Belly of a walking pool cleaner. Datum: floor, plan centre, y rearward; mm.
- Above: a tray at z 52 with 4.2 screws at (±26,−72), (±42,44) and 4 mm studs at (0,−76), (30,60). Its turbine chamber is open from y −62 to 34; a 10 mm drain arrives at (−21,58).
- Rocking shafts at y −14, z 32: 20 mm bushings with 18 flats outboard, and a central saddle, 13.2 outside, 3.5 screw at y −24.5. Force 25 N, knocks 150 N.
- Flaps, 102 wide, hang on 6 mm nibs at y −86 and 113, z 42, folding 35°. Front spring leg bears up at (−42.8,−75.4,33).
- Flap adjuster at y 100, z 32: journals 13 left, 6 right, three clicks 60° apart.
- Jam door, underside z 10, 64 wide, y −5 to 52, M4 screw at y 45.5, opened weekly.
- Rocking pods pass at x ±58.5. The 6 mm heads of their foot pins, at y −88 and 60, z 28, stand proud to x ±57, and this part must keep the pins from backing out.

Chlorinated water, 40,000 a year.

I mould it in ABS, with one side core on each flank for the bushing, flap and adjuster holes. At 112 mm wide it leaves 2.5 mm to the pods, but only 1 mm to the heads of their foot pins, which its walls keep in.

The middle is a box under the turbine chamber with 3 mm side walls; its front slopes, so dirt can't settle in a corner. Ahead and behind lie two bays, open below, for the flaps. Flared rails lead each flap's nibs up to their holes and close over them as a bearing, so the flaps snap in from underneath. A small funnel guides the front spring's leg into its notch.

Two cradles carry the saddle beside its screw boss. The door hooks over the floor's edge, bears up against ledges at its sides, and closes on a boss bored 4.8 mm for a 5 mm brass insert, because weekly opening would wear out a thread in ABS. A covered channel takes the drain into the box. One, two and three strokes beside the adjuster mark its settings.

The part in build123d (millimetres):

```python
"""Lower body."""

from math import acos, asin, atan2, cos, degrees, hypot, radians, sin, tan
from build123d import *

WALL = 2.5
SLIGHT = 0.6  # draft of ribs, bosses, bores and journals
SIDES = (-1, 1)
CLEAR_D = 4.5
SMALL_BOSS_D = 7.4
SMALL_PILOT_D = 2.7
TURBINE_Y = -14
POD_Z = 32  # the pods rock straight below the turbine
TRAY_Z = 52
CHAMBER_FRONT = -62
CHAMBER_REAR = 34
BASE_SCREWS = [(s * x, y) for x, y in ((26, -72), (42, 44)) for s in SIDES]
BUSH_D = 20
BUSH_FLATS = 18
SADDLE_X = 21
SADDLE_BORE = 8.8
SADDLE_SCREW_Y = -10.5
BASE_X, BASE_FRONT, BASE_REAR, BASE_Z, BASE_WALL = 56, -99, 127, 10, 3
PLATE_Z = TRAY_Z - WALL  # underside of the top plate
SLOPE_Y, CROSSBAR_ZS, BASE_STUDS = -31, (33, 26), [(0, -76), (30, 60)]
HATCH_X = 32
HATCH_FRONT = -5
HATCH_LAP = 2.5
HATCH_SCREW_Y = 45.5
HATCH_BOSS_Z = 16.5
HATCH_BOSS_D = 11
INSERT_D, INSERT_LONG, INSERT_MELT = 5, 10, 0.2  # the hole is this much under the insert's knurl
FLAP_YS = (-86, 113)
FLAP_Z = 42
FLAP_X = 51
FLAP_WALL = 2.2
FLAP_SLANTS = (14, 44)
FLAP_ARCS = [[(4.5, 9.3), (18, 11.4), (41.5, 0)], [(4.5, 16.7), (19, 21.9), (43.3, 0)]]  # the blades, along and off the chord; the rear one turns up like a ski, above the belly
NIB_D = 6
RAIL_Z = 21
SPACER_LONG = 5
SPRING_POST = 6
NOTCH_REACH = 15
ADJUSTER, ADJUSTER_D, ADJUSTER_END_D, SETTINGS = (100, 32), 13, 6, (-60, 0, 60)  # y and z of its axis, behind the pods
CAM_D = 3.6
CAM_THROW = 4.5
CAM_ANGLE = 45
PIP_HIGH = 0.85
LUG_HIGH = 0.9
LUG_ANGLE = 16
FLAP_SPRING = dict(wire=0.6, mean=7.4, turns=5, leg=20, preload=35)  # the front flap opens at 70 Pa, the rear one at 40, 90 or 125; shut, they would make about 120
PINION_TEETH = 10
TIMER_MODULE = 0.75
TIMER_TEETH = 46
TIMER_GAP = TIMER_MODULE * (PINION_TEETH + TIMER_TEETH) / 2
DRAIN = (-TIMER_GAP, 58)


def lean(high, draft=SLIGHT):
    return high * tan(radians(draft))


def polar(radius, angle, centre=(0, 0)):
    return centre[0] + radius * cos(radians(angle)), centre[1] + radius * sin(radians(angle))


def outline(points, radius=0):
    with BuildSketch(mode=Mode.PRIVATE) as s:
        with BuildLine():
            Polyline(*points, close=True)
        make_face()
        if radius:
            fillet(s.vertices(), radius)
    return s.sketch


def oblong(x0, x1, y0, y1, radius=0):
    return outline([(x0, y0), (x1, y0), (x1, y1), (x0, y1)], radius)


def sector(r0, r1, middle, angle, centre=(0, 0)):
    inner, outer = ([polar(r, middle + k * angle / 2, centre) for k in (-1, 0, 1)] for r in (r0, r1))
    with BuildSketch(mode=Mode.PRIVATE) as s:
        with BuildLine():
            ThreePointArc(*inner)
            ThreePointArc(*outer)
            Line(inner[0], outer[0])
            Line(inner[2], outer[2])
        make_face()
    return s.sketch


def double_d(d, flats):
    with BuildSketch(mode=Mode.PRIVATE) as s:
        Circle(d / 2)
        Rectangle(d + 1, flats, mode=Mode.INTERSECT)
    return s.sketch


def drafted(sketch, z0, z1, draft=SLIGHT, mode=Mode.ADD, plane=Plane.XY):
    """Extrudes a sketch from z0 toward z1, narrowing by the draft."""
    solids = [extrude(f, amount=abs(z1 - z0), taper=draft, mode=Mode.PRIVATE) for f in sketch.faces()]
    add([plane.location * Pos(0, 0, z0) * (s if s.center().Z * (z1 - z0) > 0 else s.mirror(Plane.XY)) for s in solids], mode=mode)


def block(x0, x1, y0, y1, z0, z1, radius=0, draft=SLIGHT, mode=Mode.ADD, plane=Plane.XY):
    drafted(oblong(x0, x1, y0, y1, radius), z0, z1, draft, mode, plane)


def posts(places, d, z0, z1, draft=SLIGHT, mode=Mode.ADD, plane=Plane.XY):
    """Round bosses, d across at z0, that narrow toward z1."""
    high = abs(z1 - z0)
    seats = [Plane((x, y, z0), x_dir=(1, 0, 0), z_dir=(0, 0, z1 - z0)) for x, y in places]
    solids = [Solid.make_cone(d / 2, d / 2 - lean(high, draft), high, s) if draft else Solid.make_cylinder(d / 2, high, s) for s in seats]
    add([plane.location * s for s in solids], mode=mode)


def holes(places, d, z0, z1, draft=0, plane=Plane.XY):
    posts(places, d, z0, z1, draft, Mode.SUBTRACT, plane)


def pilots(places, d, mouth_z, end_z):
    """Drafted holes for thread-forming screws or an insert, d across at half their depth."""
    holes(places, d + lean(abs(end_z - mouth_z)), mouth_z, end_z, SLIGHT)


def across(points, x0, x1, mode=Mode.ADD):
    """Extrudes (y, z) points from x0 to x1."""
    drafted(outline(points), x0, x1, 0, mode, Plane.YZ)


def lengthwise(points, y0, y1, mode=Mode.ADD):
    """Extrudes (x, z) points from y0 to y1."""
    drafted(outline(points), -y0, -y1, 0, mode, Plane.XZ)


def adjuster_plane(setting=0):
    """Across the adjuster's axis, as Plane.YZ, and turned with it."""
    return Plane(Pos(0, *ADJUSTER) * Rot(setting, 0, 0) * Plane.YZ.location)


def pip_outline():
    r = ADJUSTER_D / 2
    return outline([(0.2 - r, -1.3), (-r - PIP_HIGH, -0.1), (-r - PIP_HIGH, 0.1), (0.2 - r, 1.3)])


def base_side_holes():
    """Sketches of the holes through the left and the right wall: bushing, flap pivots and adjuster; at its head, three notches and the lug's arc."""
    sketches = []
    for d in (ADJUSTER_D, ADJUSTER_END_D):
        with BuildSketch(mode=Mode.PRIVATE) as s:
            with Locations((TURBINE_Y, POD_Z)):
                add(double_d(BUSH_D - 0.06, BUSH_FLATS))
            with Locations([(y, FLAP_Z) for y in FLAP_YS]):
                Circle(NIB_D / 2 + 0.15)
            with Locations(ADJUSTER):
                Circle(d / 2 + 0.15)
                if d == ADJUSTER_D:
                    add([Rot(0, 0, setting) * pip_outline() for setting in SETTINGS])
                    add(sector(d / 2, d / 2 + LUG_HIGH + 0.2, 0, SETTINGS[-1] - SETTINGS[0] + LUG_ANGLE))
        sketches.append(s.sketch)
    return sketches


def adjuster_ticks(proud=0.1):
    """One, two and three strokes, from the softest setting to the stiffest, sunk into the left wall."""
    with BuildPart(mode=Mode.PRIVATE) as p:
        for strokes, setting in enumerate(SETTINGS[::-1], 1):
            for k in range(strokes):
                y = 1.7 * (k - (strokes - 1) / 2)
                block(y - 0.4, y + 0.4, ADJUSTER_D / 2 + 1.9, ADJUSTER_D / 2 + 4.6, -BASE_X - proud, 0.6 - BASE_X, draft=0, plane=adjuster_plane(setting))
    return p.part


def base_room(grow, low_z):
    """The box under the turbine, with its sloping front."""
    x = BASE_X - BASE_WALL + grow
    with BuildPart(mode=Mode.PRIVATE) as p:
        block(-x, x, BASE_FRONT, CHAMBER_REAR + grow, TRAY_Z, low_z)
        across([(CHAMBER_FRONT - 1.25 * grow, TRAY_Z), (SLOPE_Y - 1.25 * grow, BASE_Z + WALL), (SLOPE_Y - 1.25 * grow, low_z - 1), (BASE_REAR, low_z - 1), (BASE_REAR, TRAY_Z)], -BASE_X, BASE_X, Mode.INTERSECT)
    return p.part


def flap_blade(points):
    """Centre and radius of the blade's outer face, in the flap's y and z."""
    arc = Edge.make_three_point_arc(*[(-s, n) for s, n in points])
    return (arc.arc_center.X, arc.arc_center.Y), arc.radius


def cam_leg_angle(setting):
    """Of the rear flap spring's fixed leg, which lies under the adjuster's cam: 44, 64 and 77 degrees below the horizontal."""
    y, z = polar(CAM_THROW, CAM_ANGLE + setting, ADJUSTER)
    y, z, offset = FLAP_YS[1] - y, FLAP_Z - z, (FLAP_SPRING["mean"] + FLAP_SPRING["wire"] + CAM_D) / 2
    return -degrees(atan2(z, y) + asin(offset / hypot(y, z)))


def blade_leg_angle(rear):
    """Of the leg whose tip lies behind a flap's blade, inward of the vertical."""
    (y, z), radius = flap_blade(FLAP_ARCS[rear])
    r, leg = FLAP_SPRING["mean"] / 2, FLAP_SPRING["leg"]
    centre, tip, inside = hypot(y, z), hypot(leg, r), radius - FLAP_WALL - FLAP_SPRING["wire"] / 2
    return FLAP_SLANTS[rear] - degrees(atan2(z, -y) + acos((centre**2 + tip**2 - inside**2) / (2 * centre * tip)) - atan2(r, leg))


def flap_spring_angles():
    """As the rear spring sits at the middle setting; the front one is wound as far."""
    return cam_leg_angle(0), blade_leg_angle(1)


def spring_wrap(spring, angles):
    return 360 * spring["turns"] + 90 + angles[1] - angles[0]


def spring_pitch(spring):
    return spring["wire"] + 0.15


def spring_path(spring, angles):
    """Leg, coil and leg, about z from z = 0."""
    r, pitch = spring["mean"] / 2, spring_pitch(spring)
    coil = Edge.make_helix(pitch, pitch * spring_wrap(spring, angles) / 360, r).rotate(Axis.Z, 90 + angles[0])
    ways = [Vector(t.X, t.Y, 0).normalized() * spring["leg"] for t in (coil % 0, coil % 1)]
    return [Edge.make_line(coil @ 0 - ways[0], coil @ 0), coil, Edge.make_line(coil @ 1, coil @ 1 + ways[1])]


def flap_spring_place(rear):
    start = FLAP_WALL + SPACER_LONG + (SPRING_POST - spring_pitch(FLAP_SPRING) * spring_wrap(FLAP_SPRING, flap_spring_angles()) / 360) / 2 - FLAP_X
    return Pos(0, FLAP_YS[rear], FLAP_Z) * Rot(0, 0, 180 * rear) * Pos(start, 0, 0) * Rot(blade_leg_angle(rear) - blade_leg_angle(1), 0, 0) * Plane.YZ.location


def leg_seat(rear):
    """Where a flap spring's fixed leg passes under its notch or its cam."""
    leg = spring_path(FLAP_SPRING, flap_spring_angles())[0]
    return (flap_spring_place(rear) * Pos(leg @ (1 - NOTCH_REACH / leg.length))).position


def spring_notch():
    seat, slope = leg_seat(0), radians(blade_leg_angle(1) - blade_leg_angle(0) - cam_leg_angle(0))
    return seat.X, seat.Y, seat.Z + tan(slope) + FLAP_SPRING["wire"] / 2 / cos(slope)


floor_z, inner = BASE_Z + WALL, BASE_X - BASE_WALL + 0.25
saddle_screw = [(0, TURBINE_Y + SADDLE_SCREW_Y)]
rear_wall = CHAMBER_REAR + WALL
with BuildPart() as p:
    block(-BASE_X, BASE_X, BASE_FRONT, BASE_REAR, TRAY_Z, BASE_Z, 3)
    # A bay for each flap, behind a crossbar
    with BuildPart(mode=Mode.PRIVATE) as bays:
        block(-inner, inner, BASE_FRONT + WALL - 0.2, BASE_REAR - WALL + 0.2, BASE_Z, PLATE_Z, 1)
        across([(CHAMBER_FRONT - 3.2, TRAY_Z), (SLOPE_Y - 1.2, BASE_Z), (rear_wall - lean(PLATE_Z - BASE_Z), BASE_Z), (rear_wall, TRAY_Z)], -BASE_X, BASE_X, Mode.SUBTRACT)
    add(bays.part, mode=Mode.SUBTRACT)
    for end, way, bar_z in zip((BASE_FRONT, BASE_REAR), (1, -1), CROSSBAR_ZS):
        across([(end - way, bar_z), (end + way * 3, bar_z), (end + way * 9, 19), (end + way * 26, BASE_Z), (end - way, BASE_Z)], -BASE_X, BASE_X, Mode.SUBTRACT)
    # Channel from the timer's drain into the box
    block(DRAIN[0] - 7.5, DRAIN[0] + 7.5, CHAMBER_REAR + 1, DRAIN[1] + 7, PLATE_Z, PLATE_Z - 5)
    add(base_room(0, floor_z), mode=Mode.SUBTRACT)
    block(DRAIN[0] - 5.2, DRAIN[0] + 5.2, CHAMBER_REAR - 2, DRAIN[1] + 4.7, TRAY_Z, PLATE_Z - 2.8, mode=Mode.SUBTRACT)
    # Opening for the access cover, with a ledge on each side and a boss behind
    for s in SIDES:
        block(s * (HATCH_X - HATCH_LAP), s * (HATCH_X + 1.5), HATCH_FRONT - 1, CHAMBER_REAR + 1, floor_z, floor_z + 2, draft=0)
    block(-HATCH_X, HATCH_X, HATCH_FRONT, rear_wall + 1, BASE_Z, floor_z, draft=0, mode=Mode.SUBTRACT)
    posts([(0, HATCH_SCREW_Y)], HATCH_BOSS_D + 2 * lean(PLATE_Z - HATCH_BOSS_Z), PLATE_Z, HATCH_BOSS_Z)
    block(-1.1, 1.1, CHAMBER_REAR + 1, HATCH_SCREW_Y, PLATE_Z, HATCH_BOSS_Z + 2)
    pilots([(0, HATCH_SCREW_Y)], INSERT_D - INSERT_MELT, HATCH_BOSS_Z, HATCH_BOSS_Z + INSERT_LONG + 1.5)
    holes([(0, HATCH_SCREW_Y)], HATCH_BOSS_D - 3.6, TRAY_Z, HATCH_BOSS_Z + INSERT_LONG + 3.5, SLIGHT)
    # Cradle and screw boss of the saddle
    for s in SIDES:
        block(s * 15 - 1.1, s * 15 + 1.1, TURBINE_Y - 5.5, TURBINE_Y + 5.5, floor_z, POD_Z - 4.5)
    holes([(TURBINE_Y, POD_Z)], SADDLE_BORE + 4.4, -SADDLE_X, SADDLE_X, plane=Plane.YZ)
    posts(saddle_screw, SMALL_BOSS_D, floor_z, POD_Z - WALL)
    pilots(saddle_screw, SMALL_PILOT_D, POD_Z - WALL, floor_z)
    # Flared rails lead each flap's nibs up to their holes, and close over them as a bearing
    r = NIB_D / 2 + 0.15
    for y in FLAP_YS:
        with BuildPart(mode=Mode.PRIVATE) as rails:
            for s in SIDES:
                block(s * (FLAP_X + 0.3), s * (BASE_X - 2), y - r - 2, y + r + 2, PLATE_Z, RAIL_Z)
            way = [(r, FLAP_Z), (r + lean(FLAP_Z - RAIL_Z - 4), RAIL_Z + 4), (r + 1, RAIL_Z)]
            across([(y + u, z) for u, z in way] + [(y - u, z) for u, z in way[::-1]], -BASE_X, BASE_X, Mode.SUBTRACT)
            holes([(y, FLAP_Z)], 2 * r, -BASE_X, BASE_X, plane=Plane.YZ)
        add(rails.part)
    # A funnel leads the front flap spring's leg into its notch
    x, y, z = spring_notch()
    block(x - 4.8, x + 4.8, y - 1.2, y + 1.2, PLATE_Z, z - 5)
    lengthwise([(x - 0.5, z), (x + 0.5, z), (x + 3.6, z - 5), (x - 3.6, z - 5)], y - 2, y + 2, Mode.SUBTRACT)
    holes(BASE_SCREWS, CLEAR_D, PLATE_Z, TRAY_Z)
    holes(BASE_STUDS, 4.2, PLATE_Z, TRAY_Z)
    for s, sketch in zip(SIDES, base_side_holes()):
        drafted(sketch, s * (BASE_X + 0.1), s * (BASE_X - BASE_WALL - 1), 0, Mode.SUBTRACT, Plane.YZ)
    add(adjuster_ticks(), mode=Mode.SUBTRACT)

result = p.part
```
